Inside a robot joint a web 14 mm thick separates greased gears from the motor, and its bore is left wide so that the gear's wave generator can pass with the rotor; this part closes that bore and carries the rotor's front bearing. With z = 0 at the web's motor side and the gears toward −z, the bore is 84 mm, widened to 92 over the top 2.5 mm; the bearing is 37 mm across and lies from z = −8 to −1, the wave generator turns up to z = −14.3, its 28.6 mm hub rises to the bearing, and the motor's casing bears down at z = 0 outside 85 mm diameter. The gears thrust with about 220 N, the rotor's air gap is 0.6 mm, grease must stay below, and 180 a year are needed, each fitted and removed with its rotor.

The plate fills the web's bore: 83.98 across and 13 thick, which leaves 1.3 to the wave generator. It is turned from 6061, and the bearing seat is bored true to the pilot, since any offset comes off the 0.6 air gap.

A lip 91.8 across and 2.5 thick drops into the widened mouth. Thrust toward the gears lands on that ledge, and the motor's casing holds the lip down, so the plate needs no screws and lifts out with the rotor.

The bearing seat is 8 deep for a 7 wide bearing. Below it a 5 mm shoulder, open to 33, carries the outer ring and clears the 28.6 hub.

Grease could pass the pilot's play, so an O-ring sits in a groove round it. The groove's floor is 80.8 across, which leaves 1.6 for a 2 mm cord, a squeeze of one fifth. It is 2.65 wide, so the squeezed cord can spread.

The O-ring seals only the rim. In the middle the 33 opening leaves 2.2 all round the hub, and an open bearing would let grease through to the motor and its brake. So the bearing is a 6805-2RS, with a rubber seal on either side; it is the same 37 across and 7 wide as an open one, and fits the same seat. Its seal lips lie close to the shaft, where a 28.6 face turning against the inner ring could rub them. The designers of the wave generator and the rotor shaft are therefore asked to end the hub, and the shaft's shoulder on the bearing's other side, in a step 27 across and 0.5 high.

The model, in build123d:

```python
"""Arm bearing plate."""

import math
from functools import cache
from build123d import *

EDGE = 0.5  # lead-in chamfer
SLIP = 0.04  # play of a pilot, off the shaft
BOARD_T = 1.6
READ_HEAD = (5, 5, 0.9)
AIR_GAP = 0.45
RING_SHIM = 0.5  # picked from 0.1 to 0.9 for each encoder ring, by a depth gauge on the board's standoffs, to give that gap within 0.05
RING_LIP = 0.8
LINER_L = 3


class JointSize:
    """The sizes of an arm joint; pick chooses between those of J1 to J3 and those of J4 to J6."""

    def __init__(j, name, pick):
        j.name = name
        # outside
        j.d, j.branch_d, j.wall = pick(140, 90), pick(138, 88), pick(6, 4)
        j.end, j.branch, j.top = pick(-84, -54), pick(84, 64), pick(95, 70)
        j.rim, j.slant = pick(49, 35), pick(19, 15)  # the slanted joint with the cap
        j.arch, j.arch_r, j.arch_step = pick(-44, -31), pick(87, 62), 0.5  # the raised skirt
        j.bead, j.bead_h, j.cap_wall, j.cap_edge = 2.5, pick(7, 5), pick(2.5, 2), pick(6, 3.5)
        j.nib, j.notch = pick(4, 3), pick(3, 2.4)  # the bead's point toward the branch; how far each screw's well runs out into the cap's edge
        j.band, j.band_d, j.band_bore = pick(12, 11), pick(139, 89), pick(134, 85)  # the band is stretched onto its lip
        # spigot and socket under each band
        j.lip_d, j.socket, j.throat, j.pocket = pick(135, 86), pick(128, 79), pick(120, 71), pick(52, 38)
        j.seam_m, j.seam_n, j.seam_l = pick(4, 3), pick(12, 8), pick(12, 10)
        # output bearing, its clamp ring and seal
        j.cross_bore, j.cross_d, j.cross_w = pick(80, 40), pick(120, 65), pick(16, 10)
        j.clamp_d, j.clamp_t, j.clamp_pcd, j.clamp_n = pick(135.6, 82), pick(6, 5), pick(127, 73), pick(12, 6)
        j.neck, j.seal_d, j.seal_t = pick(90, 48), pick(102, 56), 4
        j.hub_lip, j.flange_pilot = pick(4, 3), pick(3, 2)
        j.flange_m, j.flange_n, j.flange_pcd, j.flange_l = pick(6, 4), pick(8, 6), pick(64, 30), pick(25, 20)
        j.dowel_d, j.dowel_l, j.dowel_pcd = pick(6, 4), pick(20, 12), pick(64, 31)  # two dowels carry the torque from hub to flange
        # strain wave cup set, size 32 or 17, with a large-bore wave generator
        j.spline_d, j.spline_w, j.teeth_d, j.cup_l = pick(110, 60), pick(14, 6.5), pick(81.3, 43.2), pick(24, 21.5)
        j.spline_m, j.spline_n, j.spline_pcd, j.spline_l = pick(5, 3), pick(12, 8), pick(100, 54), pick(25, 14)
        j.boss_d, j.boss_bore, j.boss_t, j.boss_seat = pick(52, 27.2), pick(26, 11), pick(7, 4), 1.7
        j.boss_rim, j.flex_room = pick(1.5, 1), pick(1.5, 1)  # a narrow rim centres the boss; beyond it the hub leaves the cup's diaphragm room to flex
        j.boss_m, j.boss_n, j.boss_pcd, j.boss_l = pick(8, 5), pick(8, 6), pick(40, 19), pick(20, 12)
        j.v_ring_bore, j.v_ring_d, j.v_ring_h = pick(13.5, 9.7), pick(22, 15), pick(5.5, 4.5)  # keeps the grease out of the rotor shaft
        # frameless motor, 85 x 26 or 50 x 14, on bearings 6805 or 6803
        j.stator_d, j.stack, j.winding, j.stator_rim = pick(85, 50), pick(26, 14), pick(5.5, 4), pick(2.2, 1.6)
        j.gap_d, j.rotor_bore = pick(63, 35), pick(51, 26)
        j.journal, j.ball_d, j.ball_w, j.ball_inner, j.ball_stop = pick(25, 17), pick(37, 26), pick(7, 5), pick(28.8, 19.9), pick(33, 23)
        j.flat = j.journal / 2 - 0.7  # the wave generator and the brake are driven by flats
        j.clip_t, j.clip_groove, j.clip_w, j.clip_lug = pick(1.2, 1), pick(23.9, 16.2), pick(3, 2.3), pick(4.4, 3.8)  # DIN 471: it takes the wave generator's thrust
        j.clip_gap, j.clip_ear, j.clip_hole = pick(4.2, 3.3), pick(4, 3.4), pick(2, 1.7)
        j.shaft_bore, j.tube_d, j.tube_bore = pick(18, 12), pick(14, 10), pick(12, 8)
        j.bush_d, j.bush_l = pick(20, 13), pick(10, 8)  # the cable tube's tail runs in a bush in the rotor shaft
        j.web_t, j.casing_d, j.casing_flange, j.casing_t, j.lead_hole = pick(14, 9), pick(93, 56), pick(125, 80), 4, pick(6, 4)
        # the bearing plate closes a bore in the web that lets the wave generator through; the motor casing holds its lip down, clear of the spline screws' tips
        j.plate_d, j.plate_lip, j.plate_lip_t, j.cord, j.cord_groove = pick(84, 45), pick(92, 53), pick(2.5, 0.9), pick(2, 1.5), pick(2.65, 2)
        # brake, board and cap fixings
        j.brake_d, j.brake_h, j.brake_pcd, j.brake_l = pick(76, 52), pick(16, 10.5), pick(66, 43), pick(20, 12)
        j.post_m, j.post_r, j.post_af, j.post_l, j.cap_post_l = pick(4, 3), pick(58, 36), pick(7, 5.5), pick(75, 45), 10
        j.board_d, j.cable_r, j.lead_r, j.cap_seat_t = pick(127, 81), pick(55, 35), pick(55, 33.5), 3.4
        j.well, j.phases_d, j.core_d = pick(4.5, 3.5), pick(3.8, 2.8), pick(3, 2.2)
        j.lane, j.coax_x, j.slack_r = pick(3.4, 2.6), pick(4, 2.7), pick(34, 22)
        j.release = pick((-45, -10), (-29, -8))
        # heights along the axis, from the output to the cap
        j.face = j.end - j.band
        j.cross = j.end + j.clamp_t
        j.boss = j.cross + j.cross_w + j.hub_lip
        j.sole = j.boss + 2
        j.hub_low, j.hub_face, j.hub_top = j.cross + j.flange_pilot, j.sole - j.flex_room, j.boss + j.boss_seat
        j.spline = j.boss + j.cup_l
        j.cam = j.spline + 0.5
        j.clip_slot = j.cam - j.clip_t - 0.1
        j.shaft_low = j.clip_slot - 2
        j.web = j.spline + j.spline_w
        j.floor = j.web + j.web_t
        j.shelf = j.floor + 3
        j.front_ball = j.floor - 1 - j.ball_w
        j.o_ring = (j.web + 1 + j.floor - j.plate_lip_t) / 2
        j.stator = j.floor + pick(2, 1) + j.winding
        j.rear_ball = j.stator + j.stack + j.winding + pick(2, 1)
        j.brake = j.rear_ball + j.ball_w + pick(2, 1.5)
        j.board = j.floor + j.casing_t + j.post_l
        j.track = j.board - READ_HEAD[2] - AIR_GAP
        j.disc_top = j.brake + pick(10, 6)
        j.shaft_top = j.board - pick(7, 6)
        j.tube_low, j.tail, j.tube_top = j.cross + j.flange_pilot + 1.5, j.shaft_top - j.bush_l - 3, j.board - RING_SHIM
        j.liner = j.board + RING_LIP + LINER_L
        j.cap_seat = j.board + BOARD_T + j.cap_post_l
        j.offset = j.branch - j.face  # from one axis to the next, branch on output


ARM = JointSize("Arm", lambda large, small: large)


def half_section(points, edge=EDGE):
    """The half section through (radius, height) points, for revolving; square outside corners are chamfered."""
    corners = [Vector(r, 0, z) for r, z in points]
    sense = sum(a.cross(b).Y for a, b in zip(corners, corners[1:] + corners[:1]))
    outline = []
    for before, at, after in zip(corners[-1:] + corners, corners, corners[1:] + corners[:1]):
        a, b = at - before, after - at
        if edge and at.X > 0 and a.normalized().cross(b.normalized()).Y * math.copysign(1, sense) > 0.95:
            size = min(edge, 0.4 * a.length, 0.4 * b.length)
            outline += [at - a.normalized() * size, at + b.normalized() * size]
        else:
            outline.append(at)
    return Face(Wire.make_polygon(outline))


def ring_section(bore, d, z0, z1, edge=EDGE):
    return half_section([(bore / 2, z0), (d / 2, z0), (d / 2, z1), (bore / 2, z1)], edge)


def o_ring_groove(j):
    """Its floor's diameter, and the heights of its flanks; the cord is squeezed by a fifth."""
    return j.plate_d - 1.6 * j.cord, j.o_ring - j.cord_groove / 2, j.o_ring + j.cord_groove / 2


@cache
def make_bearing_plate(j):
    """It carries the rotor's front bearing, a sealed 6805-2RS, and goes in with the rotor and the wave generator.

    Heights are the joint's own: the web's motor side, the brief's z = 0, lies at z = -6 here. The gears are toward -z in both.
    """
    pilot, lip, low, ledge = (j.plate_d - SLIP / 2) / 2, j.plate_lip / 2 - 0.1, j.web + 1, j.floor - j.plate_lip_t
    floor, *flanks = o_ring_groove(j)
    with BuildPart() as plate:
        revolve(half_section([
            (j.ball_stop / 2, low), (pilot, low), (pilot, ledge), (lip, ledge), (lip, j.floor), (j.ball_d / 2, j.floor), (j.ball_d / 2, j.front_ball), (j.ball_stop / 2, j.front_ball)], 0.3), Axis.Z)
        revolve(ring_section(floor, j.plate_lip, *flanks, 0), Axis.Z, mode=Mode.SUBTRACT)
    return plate.part


result = make_bearing_plate(ARM)
```
